In a washer's lid stay, a compression spring sits in a steel channel. This part is the spring's end stop. A soldered link holds it shut; when a fire melts the link, it must swing away and free the spring.

Datum: the part's 5 mm hinge pin, which crosses the channel.

- Spring axis: 11 mm to one side of the pin. Spring: 11.8 mm outside, 1.8 mm wire. Its end bears 2.7 mm above the pin's axis, pushing up with 90 to 177 N.
- The channel is 13 mm wide inside. Its back has its outer face 19 mm from the pin, beyond the spring, and ends 14.3 mm below the pin.
- The link lies flat on that outer face, bridging channel and part. Its M3 stud on this part is 6.3 mm below the pin.
- Damp air, and it must not seize.
- 4,000 a year.

Spring, pin and link set out an L: a cap over the spring, rolled round the pin at one end and turned down at the other to meet the link. It is blanked from 1.52 mm DC01 and formed in one piece.

- **Width:** 12.4 mm, so 0.3 mm free on each side in the channel.
- **Tail:** its outer face is flush with the channel's back, so the link lies flat across both. It stops 1 mm short of the channel.
- **Curl:** it goes 270° round a 5.4 mm bore, with a short straight end.
- **Finish:** bare DC01 would rust in damp air and could seize on the pin, so the part is zinc-plated, 8 µm thick, once it is formed and its stud is welded on. The bore is 0.4 mm over the pin, and the zinc takes only 0.016 mm of that.

The link's line is 19.5 mm from the pin, so it carries 177 x 11 / 19.5 = 100 N. The cap bends most under the spring. With the thrust spread round the coil, the moment is about 570 N mm; over a section modulus of 4.8 mm³ that is about 120 MPa. The softest DC01 yields at 140, so I wouldn't go thinner.

CAD program (build123d, mm):

```python
"""Stay flap. About its pin: it caps the spring, and its tail lies in line with the channel's web."""

from build123d import *

GA16 = 1.52  # DC01, zinc-plated 0.008 thick once formed and welded
PIN_HOLE = 5.4
CHANNEL = 13
WEB_TOP = 236
FLAP_Z, FLAP_W, FLAP_PIN_Y, FLAP_BEND, FLAP_TIP = 253, 12.4, 11, 0.8, 1.8
BASE = (Align.CENTER, Align.CENTER, Align.MIN)


def strip(points, t, radius=None):
    """Section of folded sheet about its middle line; the inside radius is one thickness unless given."""
    with BuildLine() as middle:
        FilletPolyline(*points, radius=(radius or t) + t / 2) if len(points) > 2 else Line(*points)
    with BuildSketch() as section:
        for edge in middle.edges():
            left, right = ([round(edge @ u + (edge % u).rotate(Axis.Z, turn) * t / 2, 5) for u in (0, 0.5, 1)] for turn in (90, -90))
            with BuildLine():
                for side in (left, right):
                    Line(side[0], side[2]) if edge.geom_type == GeomType.LINE else ThreePointArc(*side)
                Line(left[0], right[0])
                Line(left[2], right[2])
            make_face()
    return section.sketch


def fold(plane, points, t, length, radius=None):
    """A folded section on a plane, run out evenly to both sides."""
    with BuildPart() as folded:
        with BuildSketch(plane):
            add(strip(points, t, radius))
        extrude(amount=length / 2, both=True)
    return folded.part


def curl(bore, t, wrap, length):
    """A knuckle about the x axis that starts underneath and rolls towards +y."""
    with BuildPart() as knuckle:
        with BuildSketch(Plane.XZ):
            with Locations((0, -(bore + t) / 2)):
                Rectangle(length, t)
        revolve(axis=Axis.X, revolution_arc=wrap)
    return knuckle.part


FLAP_PIN = (FLAP_PIN_Y, FLAP_Z - PIN_HOLE / 2)

y, z = -FLAP_PIN_Y - (CHANNEL + GA16) / 2, (PIN_HOLE + GA16) / 2
with BuildPart() as flap:
    add(fold(Plane.YZ, [(0, z), (y, z), (y, WEB_TOP + 1 - FLAP_PIN[1])], GA16, FLAP_W, FLAP_BEND))
    add(curl(PIN_HOLE, GA16, 270, FLAP_W), rotation=(0, 180, 0))
    with Locations((0, -z)):
        Box(FLAP_W, GA16, FLAP_TIP, align=BASE)

result = flap.part
```
